A lamp's drop tube is locked in its clamp by a stud that pushes this part against it.

- The tube is 25 to 35 mm in diameter with a 1.5 mm steel wall, and should not be dented or scored. The part must not turn on it.
- The stud ends in a point 8 mm across and 7.5 mm long, with a 5.5 mm flat end. The stud's shoulder must not touch the part.
- A snap ring of 0.8 mm wire sits in the point's groove, 3 mm from the shoulder, and has to hold the part on. It is put into this part first and spreads over the point.
- The part works in a channel 41.5 mm wide. Where it is drawn back, the rear wall steps forward 17.5 mm below the stud's axis.
- Between the channel's rear wall and a 35 mm tube there are 22.5 mm. At least 8 mm must stay free when the part is drawn back.
- Thrust up to 3.8 kN; 3,000 a year.

A plain disc touches any tube along a line and needs no aligning, but it dents the tube at full thrust. Take a 35 mm tube resting in the channel's 90° V-seat, and let 100 mm of its length share the 3.8 kN: the wall under the disc still bends with about 0.26 × 3800 × 16.75 / 100 = 165 N mm per mm, which is 6 × 165 / 1.5² = 440 MPa, and S235 yields at 235 MPa. So the face has a V groove of 140°, 2.5 mm deep, to be turned in line with the tube before the stud is tightened. Its two lines of contact halve the bending, to about 210 MPa, and 3.5 mm of floor is left beneath it. But 100 mm is a kind guess: the two lines are 24 mm long, and with a tube's radius more at each end about 60 mm share the thrust. The groove then still leaves 210 × 100 / 60 = 350 MPa, which is over yield, so it doesn't save the tube alone. A close-fitting steel liner, 3 mm thick, is therefore asked of the tube's designer where the clamp grips it. The liner takes 3³ / (3³ + 1.5³) = 0.89 of the bending. Even if only the 24 mm under the part share the thrust, it sees 6 × 0.89 × 0.125 × 3800 × 16.75 / 24 / 3² = 197 MPa, and the tube's wall, half as thick, sees half of that. Leave the liner out only if a 35 mm tube without it has been tried at full thrust and isn't dented. At 28 mm the part stays about 3.5 mm above the step in the channel's rear wall, and its 1 mm chamfers leave the groove those 24 mm on a 35 mm tube. The chamfers keep the rim from scoring a 35 mm tube. A 25 mm tube lies deeper in the groove, where less than 0.1 mm of chamfer is left, so the edges at the groove's ends are also rounded, by about 0.5 mm.

It is turned from 11SMnPb30, which cuts easily, then the V is milled, the edges at its ends are rounded and the part is zinc plated. The thickness is 13 mm, so about 9 mm stays free behind a 35 mm tube.

The bore is 8.2 mm and flat-bottomed, 7 mm deep. The point is 0.5 mm longer, so it bears on the floor with its small end and the shoulder stays clear. The V runs right across beneath it, so the floor under the thrust is 3.5 mm thick at the bottom of the V and 5 mm at the bore's sides.

A groove 1.2 mm wide lies 2.5 mm from the rear face, opposite the one in the point. It is 9.8 mm in diameter because the ring grows to 8 + 2 × 0.8 = 9.6 mm as it passes over the point.

CAD program (CadQuery, mm):

```python
"""Pressure pad."""

import cadquery as cq

PAD_D, PAD_L, PAD_CHAMFER = 28, 13, 1
STUD_TIP_L = 7.5
PAD_BORE, PAD_BORE_L = 8.2, 7
RING_Z = 3
RING_ROOM = 9.8
GROOVE_W = 1.2
PAD_Z = STUD_TIP_L - PAD_BORE_L
VEE_W, VEE_DEPTH = 13.74, 2.5  # 140 degrees

groove = (
    cq.Workplane("XY", origin=(0, 0, RING_Z - PAD_Z))
    .circle(RING_ROOM / 2)
    .extrude(GROOVE_W / 2, both=True)
)

# Runs along the tube; drawn to twice its height, to cut clear of the face. The rounding at its ends is not drawn
vee = (
    cq.Workplane("YZ")
    .polyline([(0, PAD_L - VEE_DEPTH), (VEE_W, PAD_L + VEE_DEPTH), (-VEE_W, PAD_L + VEE_DEPTH)])
    .close()
    .extrude(PAD_D, both=True)
)

pad = (
    cq.Workplane("XY")
    .circle(PAD_D / 2)
    .extrude(PAD_L)
    .edges("%CIRCLE")
    .chamfer(PAD_CHAMFER)
    .faces("<Z")
    .workplane(origin=(0, 0, 0))
    .hole(PAD_BORE, PAD_BORE_L)
    .cut(groove)
    .cut(vee)
)

result = pad
```
